Inside each soft roller of a mecanum wheel is a stiff body that carries the tread and two bearing bushes. From its middle, the tread covers 20.5 mm each way; it is a barrel 19 mm across in the middle and 15 mm at its ends, and is moulded on in a thermoplastic rubber. The bushes have shanks 5.1 mm across and 4 mm long, and 13 mm flanges that seat 22 mm from the middle at each end. A 2 mm axle passes through. The tread brings 33 N across the roller and up to 28 N along it, and must not creep off. With 22,000 wanted a year, each piece has to leave the mould ready for its tread.

The rubber must hold for the roller's life, so the core is moulded in PP, to which a styrenic TPE bonds.

It is a ribbed spool, 44 mm long. The root is 9 mm across, and four ribs rise to 13 mm at 8 mm pitch. The ribs key the tread against the 28 N along the axle if the bond is poor, and still leave more than 2 mm of rubber over them. Their flanks have 3 degrees of draft, and the mould parts along the core's length.

The end flanges, 1.5 mm thick, stay bare. The tread mould closes on them, which keeps the rubber off the bush seats.

The bore is formed by a slide from each end. The first 4.5 mm is a parallel 5 mm seat, so the bush presses in with 0.1 mm of interference. From there it narrows by half a degree toward the middle, and stays well clear of the axle. Between the ribs the wall is about 2 mm.

CAD program (build123d, mm):

```python
"""Roller core."""

from functools import cache
from math import radians, tan
from build123d import *

LEAD_IN = 0.3
DRAFT = 1
TREAD_L = 41
CORE_L = 44
CORE_FLANGE_D = 13
CORE_D, CORE_BORE, CORE_SEAT_L, CORE_DRAFT = 9, 5, 4.5, 0.5
CORE_RIBS, CORE_RIB_PITCH, CORE_RIB_W, CORE_RIB_DRAFT = 4, 8, 1.6, 3  # they key the tread


def half_section(*points):
    """A profile of (radius, z) points, to revolve about z."""
    with BuildSketch(Plane.XZ) as section:
        with BuildLine():
            Polyline(*points, close=True)
        make_face()
    return section.sketch


def drafted(d, z0, z1, grows=1, draft=DRAFT):
    """A round boss or core, d across at z0, that grows or shrinks by the draft on its way to z1."""
    far = d / 2 + grows * abs(z1 - z0) * tan(radians(draft))
    with BuildPart() as boss:
        revolve(half_section((0, z0), (d / 2, z0), (far, z1), (0, z1)), Axis.Z)
    return boss.part


def rims(part, d, *heights):
    """The circular edges of that diameter at those heights."""
    return [e for e in part.edges().filter_by(GeomType.CIRCLE) if abs(2 * e.radius - d) < 1e-3 and any((e.arc_center - Vector(0, 0, z)).length < 1e-3 for z in heights)]


@cache
def make_roller_core():
    """A ribbed spool; its bore has a seat for a bush at each end, and narrows toward the middle."""
    root, rim = CORE_D / 2, CORE_FLANGE_D / 2
    lean = (rim - root) * tan(radians(CORE_RIB_DRAFT))
    flanks = [(k - (CORE_RIBS - 1) / 2) * CORE_RIB_PITCH + side * CORE_RIB_W / 2 for k in range(CORE_RIBS) for side in (-1, 1)]
    walls = [-TREAD_L / 2, *flanks, TREAD_L / 2]
    grooves = [point for z0, z1 in zip(walls[::2], walls[1::2]) for point in ((rim, z0), (root, z0 + lean), (root, z1 - lean), (rim, z1))]
    with BuildPart() as core:
        revolve(half_section((0, -CORE_L / 2), (rim, -CORE_L / 2), *grooves, (rim, CORE_L / 2), (0, CORE_L / 2)), Axis.Z)
        fillet([e for e in core.edges().filter_by(GeomType.CIRCLE) if abs(e.arc_center.Z) < TREAD_L / 2 - lean / 2], LEAD_IN)
        for end in (-1, 1):
            seat = end * (CORE_L / 2 - CORE_SEAT_L)
            add(drafted(CORE_BORE, seat, end * CORE_L / 2, draft=0), mode=Mode.SUBTRACT)
            add(drafted(CORE_BORE, seat, 0, grows=-1, draft=CORE_DRAFT), mode=Mode.SUBTRACT)
        chamfer(rims(core, CORE_BORE, -CORE_L / 2, CORE_L / 2) + rims(core, CORE_FLANGE_D, -CORE_L / 2, CORE_L / 2), LEAD_IN)
    return core.part


result = make_roller_core()
```
